The boiler of a toy tank engine lies on a flat deck, and a child lifts the toy by it. Distances run rearward from the front dowel, heights from the deck.

- Dowel: 4.9 mm across, standing 2.5 mm up at 0 mm. A 3 mm wood screw comes up through it to 15.7 mm.
- A second 3 mm screw at 44.5 mm reaches 16 mm up.
- Chimney peg, 8.4 mm across, at 2.5 mm; dome peg, 11.4 mm, at 44.5 mm. Both are glued 10 mm deep from the top.
- A cab block, fixed by its own dowel, starts at 73.5 mm.
- Side boards stand 29 mm apart from 54 mm rearward.
- Buffer heads end 22 mm ahead of the dowel; stay behind them.
- Chimney and dome each take 90 N sideways, the chimney also 90 N upward, and a palm presses on the dome with up to 50 N.
- 500 a year.

A round barrel is lathe work, so I turn it from beech with the grain lengthwise, 28 mm across to clear the side boards by 0.5 mm each. A blunt cone with a 4 mm tip radius closes the front.

A round bar would touch the deck along a line. Milling 1 mm off the bottom gives a flat 10.4 mm wide for glue. The barrel is 80.3 mm long and stops 0.2 mm short of the cab, because both are placed by dowels and must not fight.

The peg sockets are 8.5 and 11.5 mm across, 0.1 mm over their pegs for glue, and are milled square to the flat. Below, a 5 mm hole 3 mm deep takes the dowel, and 2.1 mm pilots take the screws. The pilots are 17.5 mm deep and break 0.5 mm into the sockets, which lets trapped air out where the peg goes in before the screw.

The model, in CadQuery:

```python
"""Boiler. x = 0 is the barrel's front end, 7 mm ahead of the dowel; z = 0 is its axis, 13 mm above the deck.

The constants ending in _X run from the deck's front edge, 6 mm ahead of the dowel.
"""

import math

import cadquery as cq

BUTT_GAP = 0.2  # glue line between boiler and cab
FRONT_BEAM_X = 6
BOILER_X, BOILER_D, NOSE_L, NOSE_R = -1, 28, 8, 4
BOILER_FLAT = 1
SOCKET_DEPTH = 10
CHIMNEY_X = 8.5
CHIMNEY_SOCKET = 8.5
DOME_X = 50.5
DOME_SOCKET = 11.5
CAB_X = 79.5
BOILER_L = CAB_X - BUTT_GAP - BOILER_X
BUSH_HOLE = 5
BUSH_SOCKET = 3
SCREW_PILOT = 2.1
PILOT_DEPTH = 17.5
BOILER_HOLES = [
    (FRONT_BEAM_X, BUSH_HOLE, BUSH_SOCKET),
    (FRONT_BEAM_X, SCREW_PILOT, PILOT_DEPTH),
    (DOME_X, SCREW_PILOT, PILOT_DEPTH),
]
SOCKETS = [(CHIMNEY_X, CHIMNEY_SOCKET), (DOME_X, DOME_SOCKET)]


def boiler_section():
    """The barrel starts at x = 0, behind a blunt conical nose."""
    r = BOILER_D / 2
    slope = math.atan2(r, NOSE_L)
    centre = NOSE_R / math.sin(slope) - NOSE_L
    sweep = math.pi / 2 - slope

    def on_nose(angle):
        return centre - NOSE_R * math.cos(angle), NOSE_R * math.sin(angle)

    return (
        cq.Workplane("XY")
        .moveTo(*on_nose(0))
        .threePointArc(on_nose(sweep / 2), on_nose(sweep))
        .lineTo(0, r)
        .lineTo(BOILER_L, r)
        .lineTo(BOILER_L, 0)
        .close()
    )


boiler = boiler_section().revolve(360, (0, 0, 0), (1, 0, 0))

flat_z = BOILER_FLAT - BOILER_D / 2
boiler = boiler.cut(
    cq.Workplane("XY", origin=(0, 0, flat_z)).rect(3 * BOILER_L, 2 * BOILER_D).extrude(-BOILER_D)
)

for x, d in SOCKETS:
    boiler = boiler.cut(
        cq.Workplane("XY", origin=(x - BOILER_X, 0, BOILER_D / 2)).circle(d / 2).extrude(-SOCKET_DEPTH)
    )

for x, d, depth in BOILER_HOLES:
    boiler = boiler.cut(
        cq.Workplane("XY", origin=(x - BOILER_X, 0, flat_z)).circle(d / 2).extrude(depth)
    )

result = boiler
```
